A take-out robot's carriage runs along a welded steel box beam. At each end of the beam an end stop needs a firm base. Design that base.

- The beam's wall is 5 mm thick, and its top is flat here.
- Two rail seats run alongside, 79 mm apart at their inner edges. Their rail faces lie 8 mm above the beam; this base must be level with them.
- Measured from the base's outer end, the stop's foot covers 0 to 45 mm. Its four M8 screws stand at 9 and 34 mm, 58 mm apart across the beam.
- A belt shoe, 50 mm wide, rests on the base and is adjusted between 45 and 100 mm.
- When the carriage hits, the stop is pushed outward with up to 18 kN, 42 mm above the base.
- 600 a year.

The hit tips the stop about its outer edge with 18 kN x 42 mm, about 0.76 kNm. Shared by levers of 34 and 9 mm, that pulls about 10 kN in each inner screw. The beam's 5 mm wall alone would hold only four turns of M8 thread, so the pad carries the threads: 8 mm of S355 holds six, and also brings the top level with the rail seats.

It is a laser-cut plate, 105 mm long, with four tapped through holes, and is welded to the beam. Under the stop it is 76 mm wide, which leaves 1.5 mm to each rail seat. From 40 mm to its inner end it is 64 mm wide, which still carries the whole belt shoe. The length runs 5 mm past the belt shoe's farthest position, so the shoe never hangs over the edge. S355 of this thickness welds to the tube without special care. The top and threads are masked when the beam is powder-coated, so the stop sits on bare steel.

The narrower part makes room for the welds. The 1.5 mm beside the wide part takes no fillet, and a weld across the inner end alone, 71 mm from the inner screws, would let the hit bend the plate at over 600 MPa. The narrower part leaves 7.5 mm a side for 5 mm fillets, which start close behind the inner screws. They are laid, with one across the inner end, before the rail seats go on.

If only the first 15 mm of each side fillet hold the pad down, they pull with 0.76 kNm / 47.5 mm, about 16 kN, which is 150 MPa in the welds. That bends the plate at about 340 MPa beside the inner screws' holes (16 kN x 13.5 mm on 60 x 8 mm). S235 yields at 235, so the pad is made of S355, which yields at 355.

The model, in build123d:

```python
"""Stop pad."""

import math
from itertools import product as every
from build123d import *

DOWN = (0, 0, -1)


def pair(pitch, centre=0):
    return centre - pitch / 2, centre + pitch / 2


def grid(*axes):
    """Every point with these coordinates; each is one number or several."""
    return list(every(*(a if isinstance(a, (tuple, list)) else (a,) for a in axes)))


def at_height(points, z):
    return [(p[0], p[1], z) for p in points]


SEAT_T = 8
STOP_T = 45
STOP_W = 78
STOP_PAD_L = 105
WAIST_X, WAIST_W = 40, 64  # from here to the inner end the pad is narrower, for a 5 mm fillet along each side
STOP_WALL = 22
STOP_FOOT = 21
STOP_SCREWS = grid(STOP_T - STOP_WALL / 2, pair(58), STOP_FOOT + 20)
STOP_FOOT_SCREWS = grid(9, pair(58), STOP_FOOT)


def level(z):
    return Plane.XY.offset(z)


def outline(*corners):
    """A face through corners (u, v) or (u, v, radius)."""
    points, ends, edges = [Vector(c[0], c[1]) for c in corners], [], []
    for k, corner in enumerate(corners):
        here = points[k]
        a, b = (points[k - 1] - here).normalized(), (points[(k + 1) % len(points)] - here).normalized()
        radius, half = corner[2] if len(corner) > 2 else 0, math.radians(a.get_angle(b)) / 2
        ends.append((here + a * radius / math.tan(half), here + b * radius / math.tan(half)))
        if radius:
            edges.append(Edge.make_three_point_arc(ends[k][0], here + (a + b).normalized() * radius * (1 / math.sin(half) - 1), ends[k][1]))
    edges += [Edge.make_line(ends[k - 1][1], ends[k][0]) for k in range(len(ends)) if (ends[k - 1][1] - ends[k][0]).length > 1e-6]
    face = Face(Wire(edges))
    return face if face.normal_at().Z > 0 else -face


def prism(plane, corners, amount, mode=Mode.ADD):
    extrude(plane * outline(*corners), amount, dir=plane.z_dir, mode=mode)


def bosses(points, way, d, length, mode=Mode.ADD):
    with Locations(*(Plane(p, z_dir=way) for p in points)):
        Cylinder(d / 2, length, align=(Align.CENTER, Align.CENTER, Align.MIN), mode=mode)


def holes(points, way, d, depth):
    bosses(points, way, d, depth, Mode.SUBTRACT)


with BuildPart() as pad:
    side = [(0, 1 - STOP_W / 2, 3), (WAIST_X, 1 - STOP_W / 2, 2), (WAIST_X, -WAIST_W / 2, 3), (STOP_PAD_L, -WAIST_W / 2, 3)]
    prism(level(0), side + [(x, -y, r) for x, y, r in side[::-1]], -SEAT_T)
    holes(at_height(STOP_SCREWS + STOP_FOOT_SCREWS, 0), DOWN, 8, SEAT_T)

result = pad.part
```
